We need an adjustable arm that closes a cradle on the side of a sprayer tank. It lies on the flat front of a bracket, 40 mm high, and is clamped there by two 3/8 in carriage bolts.

Take the bracket's centre on that front face as datum, x right, y forward. The clamping bolts are at x = −108 and −139.7, at mid height. Their heads are 21 mm across; their necks are 9.6 mm square and 5 mm long and enter from the front. Two more heads of that size stand at x = 0, 12.7 mm above and below the middle.

The tank's side lies anywhere from x = −168 to −218. The arm must reach each position, stay level, and not come off while the nuts are slack. It anchors 25 mm webbing about 98 mm forward, which pulls with up to 150 N at 45 degrees inward. Tightened, it must not slip at 300 N. Outdoors, hands nearby; 3,000 a year.

An L with a long slot does it: one leg on the bracket, the other against the tank. Both necks run in the slot, which is 10.4 mm wide, so the arm stays level. The slot is 119 mm long and closed at both ends; each end stops on a neck. That gives 73 mm of travel and puts the inner face anywhere from x = −156 to −229.

The slot leaves 27.6 mm of the 38 mm height. Right out, the webbing's pull gives 106 N × (91 + 96) mm = 20 N·m at the outer bolt: 270 MPa in 4 mm sheet. I use S355MC; 3 mm would see 480 MPa.

The slotted leg is 140 mm long and, pushed right in, still clears the middle bolt heads by 9 mm. At an assumed 5 kN a bolt, friction holds about 1,500 N.

The blank is laser cut, bent once, tumbled so that edges spare hands and webbing, then phosphated and powder coated. The strap slot is 30 × 6 mm, behind a 6 mm bar.

CAD program (FreeCAD, mm):

```python
"""Slider arm. Origin: where the arm's outer face meets the plane that slides on the bracket."""

from math import sqrt
import FreeCAD as App
import Part
from FreeCAD import Vector

INCH = 25.4
ARM_T = 4  # thickness of the arm's sheet
CORNER_R = 6
GUIDE = 10.4  # width of the slot that the bolts' necks run in, with room for the coat
STRAP_SLOT, STRAP_BAR = 6, 6  # slots for 1 in webbing, and the bars that it loops round
SLIDER_BOLTS = (-4.25 * INCH, -5.5 * INCH)
ARM_Y, ARM_SLOT = 105, 30
NECK = 9.6
NECK_R = 1.2
SLIDER_X, SLIDER_H, SLOT_FROM = -233, 38, 13
SLIDER_L = 140
NECK_STOP = GUIDE / 2 + NECK / 2 - NECK_R - sqrt((GUIDE / 2 - NECK_R) ** 2 - (NECK / 2 - NECK_R) ** 2)  # from a bolt's axis to the end of the guide slot that stops on its neck
SLOT_L = SLIDER_BOLTS[0] + NECK_STOP - SLIDER_X - SLOT_FROM


def edges_at(shape, *points):
    """The edges of a shape whose midpoints are at the given points."""
    return [e for e in shape.Edges if any(e.CenterOfMass.distanceToPoint(p) < 1e-4 for p in points)]


def arm_slot(tip):
    """The strap slot at the tip of an arm, in y and z."""
    y = tip - STRAP_BAR - STRAP_SLOT
    slot = Part.makeBox(ARM_T, STRAP_SLOT, ARM_SLOT, Vector(0, y, -ARM_SLOT / 2))
    corners = [Vector(ARM_T / 2, y + dy, z) for dy in (0, STRAP_SLOT) for z in (-ARM_SLOT / 2, ARM_SLOT / 2)]
    return slot.makeFillet(2, edges_at(slot, *corners))


tip = ARM_Y - ARM_T
bend_r = 1.5 * ARM_T  # of the strip's middle line

outline = [(0, 0), (SLIDER_L, 0), (SLIDER_L, ARM_T), (ARM_T, ARM_T), (ARM_T, tip), (0, tip), (0, 0)]
profile = Part.makePolygon([Vector(x, y, -SLIDER_H / 2) for x, y in outline])
arm = Part.Face(profile).extrude(Vector(0, 0, SLIDER_H))
arm = arm.makeFillet(bend_r + ARM_T / 2, edges_at(arm, Vector(0, 0, 0)))
arm = arm.makeFillet(bend_r - ARM_T / 2, edges_at(arm, Vector(ARM_T, ARM_T, 0)))
corners = [p for z in (-SLIDER_H / 2, SLIDER_H / 2) for p in (Vector(ARM_T / 2, tip, z), Vector(SLIDER_L, ARM_T / 2, z))]
arm = arm.makeFillet(CORNER_R, edges_at(arm, *corners))

r = GUIDE / 2
x0, x1 = SLOT_FROM, SLOT_FROM + SLOT_L
guide_wire = Part.Wire([
    Part.LineSegment(Vector(x0 + r, 0, -r), Vector(x1 - r, 0, -r)).toShape(),
    Part.Arc(Vector(x1 - r, 0, -r), Vector(x1, 0, 0), Vector(x1 - r, 0, r)).toShape(),
    Part.LineSegment(Vector(x1 - r, 0, r), Vector(x0 + r, 0, r)).toShape(),
    Part.Arc(Vector(x0 + r, 0, r), Vector(x0, 0, 0), Vector(x0 + r, 0, -r)).toShape(),
])
guide_slot = Part.Face(guide_wire).extrude(Vector(0, ARM_T, 0))
strap_slot = arm_slot(tip)

result = arm.cut(guide_slot).cut(strap_slot)
Part.show(result)
```
